In the first joint of a welding robot, a motor pinion of module 2 with 24 teeth must drive a hollow reducer 3.25 times slower, with its axis 102 mm from the reducer's. Measured upward from the reducer input's flange face, the pinion's teeth span −2 to 18 mm, a 70 × 90 × 10 mm ball bearing that steadies the gear sits from 17 to 27 mm, and the input offers a 76 mm pilot 6 mm high and six M5 threads on a 92 mm circle. A fixed 60 mm cable tube passes through the middle; the pinion brings 23 N m at peak, the gear turns at up to 1290 rpm in grease, and 400 are made a year.

The ratio fixes 78 teeth, 160 mm over the tips. Peak tooth force is 23 / 0.024 = 958 N. On a 16 mm face that bends the root by 958 / (16 × 2 × 0.43) ≈ 70 MPa, which is low; wear decides, so the gear is 16MnCr5, turned, hobbed and case-hardened. The pinion overlaps its face by 2 mm at each side.

A 64 mm bore clears the tube by 2 mm all round and leaves a 3 mm wall under the bearing. Pilot and bearing seat are ground after hardening, so that the teeth run true to both. The six screw heads are sunk 1 mm under the face, clear of the bearing. Three 6.6 mm holes on a 126 mm circle hold the blank on the machines.

CAD program (CadQuery, mm):

```python
"""Centre gear."""

import math
import cadquery as cq

EDGE = 0.5
TIGHT = 0.02  # half of it is added to the hub's seat, onto which the ball bearing is pressed
CLEARANCE = {5: 5.5, 6: 6.6}
COUNTERBORE = {5: 10}


def tooth_gap(module, teeth, width, backlash):
    """The gap between two involute teeth of 20 degrees, on +x."""
    angle, r = math.radians(20), module * teeth / 2
    base, root, tip = r * math.cos(angle), r - 1.25 * module, r + 1.2 * module

    def involute(a):
        return math.tan(a) - a

    def half_gap(at):
        return (math.pi * module / 2 + backlash) / (2 * r) - involute(angle) + involute(math.acos(min(base / at, 1)))

    foot = max(base, root + 0.3 * module)
    radii = [foot + (tip - foot) * k / 5 for k in range(6)]
    flank = [(at * math.cos(half_gap(at)), at * math.sin(half_gap(at))) for at in radii]
    opposite = [(x, -y) for x, y in reversed(flank)]
    floor = (root, root * math.sin(half_gap(foot)) - 0.2 * module)
    return (
        cq.Workplane("XY")
        .moveTo(floor[0], -floor[1])
        .lineTo(*floor)
        .lineTo(*flank[0])
        .spline(flank[1:], includeCurrent=True)
        .lineTo(*opposite[0])
        .spline(opposite[1:], includeCurrent=True)
        .close()
        .extrude(width)
    )


B6814 = (70, 90, 10)
TUBE_D = 60
MODULE, TEETH, WIDTH, BACKLASH = 2, 78, 16, 0.06
SCREW_GRIP = 10
CENTRE_PILOT, INPUT_1_BORE = 76, TUBE_D + 4
PILOT_DEPTH = 6.5
SHOULDER_D, SHOULDER_Z = 75, WIDTH + 1
CENTRE_HUB_END = SHOULDER_Z + B6814[2]

tip_r = MODULE * (TEETH + 2) / 2
shoulder_r = SHOULDER_D / 2
seat_r = (B6814[0] + TIGHT / 2) / 2
pilot_r = CENTRE_PILOT / 2
bore_r = INPUT_1_BORE / 2

# Every corner that stands out is chamfered
outline = [
    (pilot_r + EDGE, 0),
    (tip_r - EDGE, 0),
    (tip_r, EDGE),
    (tip_r, WIDTH - EDGE),
    (tip_r - EDGE, WIDTH),
    (shoulder_r, WIDTH),
    (shoulder_r, SHOULDER_Z - EDGE),
    (shoulder_r - EDGE, SHOULDER_Z),
    (seat_r, SHOULDER_Z),
    (seat_r, CENTRE_HUB_END - EDGE),
    (seat_r - EDGE, CENTRE_HUB_END),
    (bore_r + EDGE, CENTRE_HUB_END),
    (bore_r, CENTRE_HUB_END - EDGE),
    (bore_r, PILOT_DEPTH + EDGE),
    (bore_r + EDGE, PILOT_DEPTH),
    (pilot_r, PILOT_DEPTH),
    (pilot_r, EDGE),
]
blank = cq.Workplane("XZ").polyline(outline).close().revolve(360, (0, 0, 0), (0, 1, 0))

# Cuts the tooth gaps; a tooth stands on +x
gap = tooth_gap(MODULE, TEETH, WIDTH, BACKLASH).val()
gaps = cq.Workplane("XY").polarArray(0, 180 / TEETH, 360, TEETH).eachpoint(lambda loc: gap.moved(loc))
gear = blank.cut(gaps)

# Centre gear screws, then holding holes
gear_face = cq.Workplane("XY", origin=(0, 0, WIDTH))
result = (
    gear.copyWorkplane(gear_face)
    .polarArray(92 / 2, 0, 360, 6)
    .cboreHole(CLEARANCE[5], COUNTERBORE[5], WIDTH - SCREW_GRIP)
    .copyWorkplane(gear_face)
    .polarArray(126 / 2, 30, 360, 3)
    .hole(CLEARANCE[6])
)
```
